- Holds down a 9 kg battery in the belly of an outdoor robot. Two are used, 65 mm either side of the battery's middle.
- Datum: the pan's floor, on the battery's centre line.
- Battery: 260 mm wide, 170 high, standing on two strips of 8 mm foam, 190 × 30 mm each, that should be squeezed to 5.4 mm.
- Pan: 6.6 mm holes at ±144 mm, reached only from below; side walls at ±178 mm.
- Terminal covers on the battery start 23 mm from the strap's middle, along the robot.
- Load: jolts of 2.5 g, so 110 N upwards on each strap. End stops in the pan take the lengthwise force.
- Damp. 20 a year.

One person must be able to fix this from below, so the nuts have to stay on the strap. I make it a bridge of 1.52 mm steel with two feet, each carrying a pressed-in M6 clinch nut at ±144 mm.

The underside of the bridge lies 175.4 mm above the floor: 170 for the battery and 5.4 for the squeezed foam. Screwing the feet down flat therefore sets the squeeze by itself. The legs stand 2 mm clear of the battery's sides to allow for its tolerance.

A jolt puts 55 N in each leg, 11.2 mm from the screw. The squeezed foam pushes up all the time as well, and its grade is still to be chosen. It must press back with 10 to 17 kPa at 5.4 mm: under 8 it wouldn't carry the battery, and 17 is 194 N on both strips, or 48 N a leg. Jolt and foam together then make 103 N, which bends the foot with 1.16 N m. The moment is greatest at the screw, where the 8.7 mm hole leaves 16.3 mm of the width: about 184 MPa against 235 for S235, without counting the nut's own stiffness. Much stiffer foam could bend the feet for good. The strap's width of 25 mm leaves 10.5 mm to the terminal covers. Laser cutting and four bends need no tooling. The strap is zinc-plated against damp.

CAD program (FreeCAD, mm):

```python
"""Battery strap."""

import math

import FreeCAD as App
import Part
from FreeCAD import Vector

SKIN = 1.52
CLINCH_HOLE = {4: 5.4, 6: 8.7}
BATTERY_W = 260
BATTERY_H = 170
MAT = 8
MAT_SQUEEZE = 2.6
PAN_Z = 108
PAN_T = 1.9
PAN_FLOOR = PAN_Z + PAN_T
BATTERY_Z = PAN_FLOOR + MAT - MAT_SQUEEZE
BATTERY_STRAP_W = 25
BATTERY_SCREW_Y = 144
X = Vector(1, 0, 0)
SIDES = (-1, 1)


def outline(points):
    """A polygon through (point, corner radius)."""
    corners = []
    for i, (p, r) in enumerate(points):
        if not r:
            corners.append((p, p, None))
            continue
        a = (points[i - 1][0] - p).normalize()
        b = (points[(i + 1) % len(points)][0] - p).normalize()
        half = a.getAngle(b) / 2
        start, end = p + a * (r / math.tan(half)), p + b * (r / math.tan(half))
        middle = p + (a + b).normalize() * (r / math.sin(half) - r)
        corners.append((start, end, Part.Arc(start, middle, end).toShape()))
    edges = []
    for (start, end, arc), following in zip(corners, corners[1:] + corners[:1]):
        if arc:
            edges.append(arc)
        edges.append(Part.LineSegment(end, following[0]).toShape())
    return Part.Face(Part.Wire(edges))


def folded(points, t, r, x):
    """Section at x of sheet t thick, which lies left of the line through the (y, z) points, bent with inside radius r."""
    points = [Vector(x, *p) for p in points]
    ways = [(b - a).normalize() for a, b in zip(points, points[1:])]
    right, left = [], []
    for p, a, b in zip(points, [ways[0], *ways], [*ways, ways[-1]]):
        q, turn = p + X.cross(a + b) * (t / (1 + a.dot(b))), round(a.cross(b).x, 6)
        right.append((p, turn and r + t * (turn > 0)))
        left.append((q, turn and r + t * (turn < 0)))
    return outline(right + left[::-1])


y, top, foot = BATTERY_W / 2 + 2, BATTERY_Z + BATTERY_H - PAN_FLOOR, BATTERY_SCREW_Y + 9
section = folded([(-foot, 0), (-y, 0), (-y, top), (y, top), (y, 0), (foot, 0)], SKIN, SKIN, -BATTERY_STRAP_W / 2)
strap = section.extrude(X * BATTERY_STRAP_W)
for s in SIDES:
    strap = strap.cut(Part.makeCylinder(CLINCH_HOLE[6] / 2, SKIN, Vector(0, s * BATTERY_SCREW_Y, 0)))

result = strap
Part.show(result)
```
